Every arc chute needs a lid that lets hot gas out at the top while keeping the loose splitter plates in.

Datum: the middle of the chute's rear edge. The chute's top is 159 mm wide and 132 deep, and starts 1.3 mm forward of the datum. Inside it is open 68 mm to each side and from 12 to 123 mm forward. Two M5 threads stand on the centre line, 6.5 and 128.5 mm forward. Eight steel splitters, 2 mm thick, stand in grooves with their tops 0.1 mm below the rim. The arcs burn at 38 mm to either side. Along the front edge a shield rises 2 mm above the rim, so nothing may overhang there.

The gas is hot and conducting for a few milliseconds at each transfer. The lid must not bridge the splitters electrically. Plan for 900 a year.

A metal lid would join the splitters and undo their work, so this is an insulator. GPO-3 glass polyester resists tracking and brief contact with an arc. It is cut from 3 mm sheet, with no tool to pay for.

The outline is 158 × 132 mm, just inside the chute's rim, so it neither overhangs the front nor fouls the shield. With only 0.1 mm above the splitters, the flat underside keeps them in their grooves.

The vents lie over the arcs: two columns at 38 mm to each side, each of eight slots 50 × 5 mm, from about 34 to 108 mm forward. All sixteen open inside the chute's walls and give about 3,900 mm². Narrow slots, with 5 mm of laminate between them, break up the gas and cool it on its way out.

A solid strip 26 mm wide stays down the middle, in line with the two screws, whose holes are 5.5 mm.

The model, in build123d:

```python
"""Chute baffle."""

import math
from build123d import *

ARCING_SLOTS = (-38, 38)
CHUTE_W = 162
CHUTE_D = 135
VENT_Y = [-106 + 10 * k for k in range(8)]
BAFFLE_SCREWS = [(0, -6.5), (0, -128.5)]
CUT = Mode.SUBTRACT


def facing_up(edges):
    face = Face(Wire(edges))
    return face if face.normal_at().Z > 0 else -face


def outline(*corners):
    """A polygon; a corner (a, b, r) is rounded."""
    spots, bends = [Vector(*c[:2]) for c in corners], []
    for k, (corner, here) in enumerate(zip(corners, spots)):
        r = corner[2] if len(corner) > 2 else 0
        back, ahead = (spots[k - 1] - here).normalized(), (spots[(k + 1) % len(spots)] - here).normalized()
        half = math.radians(back.get_angle(ahead)) / 2
        reach = r / math.tan(half)
        bends.append((here + back * reach, here + (back + ahead).normalized() * (r / math.sin(half) - r), here + ahead * reach) if r else (here,))
    edges = []
    for last, bend in zip(bends[-1:] + bends, bends):
        if (bend[0] - last[-1]).length > 1e-6:
            edges.append(Edge.make_line(last[-1], bend[0]))
        if len(bend) == 3:
            edges.append(Edge.make_three_point_arc(*bend))
    return facing_up(edges)


def rect(a0, a1, b0, b1, r=0):
    return outline((a0, b0, r), (a1, b0, r), (a1, b1, r), (a0, b1, r))


def centred(w, h, r=0, at=(0, 0)):
    return rect(at[0] - w / 2, at[0] + w / 2, at[1] - h / 2, at[1] + h / 2, r)


def circles(d, centres=((0, 0),)):
    return [Face(Wire.make_circle(d / 2, Plane((a, b, 0)))) for a, b in centres]


def pad(axis, start, end, *faces, mode=Mode.ADD):
    """Extrudes a sketch along an axis; its coordinates are (y, z) for X, (x, z) for Y and (x, y) for Z."""
    plane, way = {"X": (Plane.YZ.offset(start), (1, 0, 0)), "Y": (Plane.XZ.offset(-start), (0, 1, 0)), "Z": (Plane.XY.offset(start), (0, 0, 1))}[axis]
    extrude([plane.location * f for f in faces], amount=end - start, dir=way, mode=mode)


def pocket(axis, start, end, *faces):
    pad(axis, start, end, *faces, mode=CUT)


def holes(axis, start, end, d, centres=((0, 0),)):
    pocket(axis, start, end, *circles(d, centres))


with BuildPart() as part:
    pad("Z", 0, 3, centred(CHUTE_W - 4, CHUTE_D - 3, 3, (0, -CHUTE_D / 2)))
    pocket("Z", 0, 3, *[centred(50, 5, 2.5, (x, y)) for x in ARCING_SLOTS for y in VENT_Y])
    holes("Z", 0, 3, 5.5, BAFFLE_SCREWS)

result = part.part
```
